This part joins the lift's ball nut, its two guide blocks and the slide of a board gripper. Datum: the screw's axis, at the part's mid-height.

Behind, at y +19, are the block faces, centred on x ±29, each with four M3 threads 25 x 25 and 4 deep. The nut has a 24 mm body 35 long, and a flange that goes underneath with four M4 holes on a 32 circle at 30, 150, 210 and 330°. In front, at y -19, two bars 8 wide and 60 high bear at x ±46 and carry the slide. Two proximity switches face forward at x 0, y +29; they sense metal within 4 mm. End stops lie 90 above and 90 below the middle, and we need 60 of travel each way.

If the gripper snags, the screw pulls up with 540 N while the load sits 125 ahead of it. 120 a year.

Stops at 90 and a travel of 60 leave 30 each way, so the block is 60 high; the faces make it 38 thick, and it is 100 wide. It is milled from 6061 plate, since it rides on the lift and must be light.

The nut's body goes into a bore of 24.25 and its flange is screwed on from below. The guide blocks are reached from the front: M3 x 20 screws sink 21.3 deep and get 3.3 mm of thread in the blocks. The inner ones pass the bore with a wall of 1.4 mm.

The load sits 106 ahead of the front face, so a snag gives 540 x 0.106 = 57 N m there. The six M4 screws for the bars sit at 0 and ±24 in height. Reckoned about the lower edge, the top pair takes about 400 N each, well within an M4.

A rib 12 wide stands 8 out of the back, between the guide blocks, and passes the switches at 2 mm. No separate flag is needed.

CAD program (build123d, mm):

```python
"""Saddle."""

import math
from functools import cache
from build123d import *

PITCH = {3: 0.5, 4: 0.7, 5: 0.8, 6: 1, 8: 1.25, 16: 2}
CLEAR = {3: 3.4, 4: 4.5, 5: 5.5, 6: 6.6, 8: 9}
COUNTERBORE = {3: 6, 4: 7.5, 5: 9.5}
Z_SCREW_Y = -45
Z_RAIL_X = 29
SADDLE_H = 60
SADDLE_Y = (-64, -26)
Z_BLOCK_SINK = 21.3
Z_BLOCK_HOLES = [(s * Z_RAIL_X + x, z) for s in (-1, 1) for x in (-12.5, 12.5) for z in (-12.5, 12.5)]
SLIDE_HOLES = [(x, z) for x in (-46, 46) for z in (-24, 0, 24)]
BALL_NUT_HOLES = [(16 * math.cos(math.radians(a)), 16 * math.sin(math.radians(a))) for a in (30, 150, 210, 330)]


def across(axis, level):
    """The sketch plane across an axis, at that coordinate."""
    return {"X": Plane.YZ.offset(level), "Y": Plane.XZ.offset(-level), "Z": Plane.XY.offset(level)}[axis]


def point(axis, at, level):
    return {"X": (level, *at), "Y": (at[0], level, at[1]), "Z": (*at, level)}[axis]


def way(word):
    return tuple((1 if word[0] == "+" else -1) * (word[1] == a) for a in "XYZ")


def both(half):
    return (-half, half)


def outline(points):
    """A sketch through corners (u, v) or (u, v, radius)."""
    if sum(a[0] * b[1] - b[0] * a[1] for a, b in zip(points, points[1:] + points[:1])) < 0:
        points = points[::-1]
    with BuildSketch() as sketch:
        Polygon(*[p[:2] for p in points], align=None)
        for u, v, radius in (p for p in points if len(p) == 3):
            fillet(sketch.vertices().sort_by_distance((u, v, 0))[0], radius)
    return sketch.sketch


def pull(axis, sketch, span, mode=Mode.ADD):
    extrude(across(axis, min(span)) * sketch, amount=abs(span[1] - span[0]), dir=way("+" + axis), mode=mode)


def prism(axis, points, span, mode=Mode.ADD):
    pull(axis, outline(points), span, mode)


def boss(axis, centres, d, span, mode=Mode.ADD):
    with BuildSketch() as sketch:
        with Locations(*centres):
            Circle(d / 2)
    pull(axis, sketch.sketch, span, mode)


def holes(axis, centres, d, span):
    boss(axis, centres, d, span, Mode.SUBTRACT)


def turned(profile, mode=Mode.ADD, plane=Plane.XY):
    """Revolves (diameter, height) corners about the plane's normal."""
    section = plane.location * (Plane.XZ * outline([(p[0] / 2, *p[1:]) for p in profile]))
    revolve(section, Axis(plane.origin, plane.z_dir), mode=mode)


def sunk(axis, centres, face, inward, profile):
    """Holes of that profile, measured from a face into the piece."""
    for at in centres:
        turned(profile, Mode.SUBTRACT, Plane(point(axis, at, face), z_dir=way(("+" if inward > 0 else "-") + axis)))


def tapped(axis, centres, m, face, depth):
    """Blind threads; the core hole goes two pitches deeper and ends in the drill's point."""
    core, full = m - PITCH[m], abs(depth) + 2 * PITCH[m]
    sunk(axis, centres, face, depth, [(0, 0), (m, 0), (m, abs(depth)), (core, abs(depth)), (core, full), (0, full + 0.3 * core)])


def counterbored(axis, centres, m, span, depth):
    holes(axis, centres, CLEAR[m], span)
    holes(axis, centres, COUNTERBORE[m], (span[0], span[0] + math.copysign(depth, span[1] - span[0])))


O = [(0, 0)]


@cache
def make_saddle():
    """Joins the two guide blocks and the ball nut; its rear rib trips the switches"""
    front, back = (y - Z_SCREW_Y for y in SADDLE_Y)
    with BuildPart() as p:
        prism("Z", [(-50, front), (50, front), (50, back), (6, back), (6, back + 8), (-6, back + 8), (-6, back), (-50, back)], both(SADDLE_H / 2))
        holes("Z", O, 24.25, both(SADDLE_H))
        tapped("Z", BALL_NUT_HOLES, 4, -SADDLE_H / 2, 9.5)
        counterbored("Y", Z_BLOCK_HOLES, 3, (front, back), Z_BLOCK_SINK)
        tapped("Y", SLIDE_HOLES, 4, front, 11)
    return p.part


result = make_saddle()
```
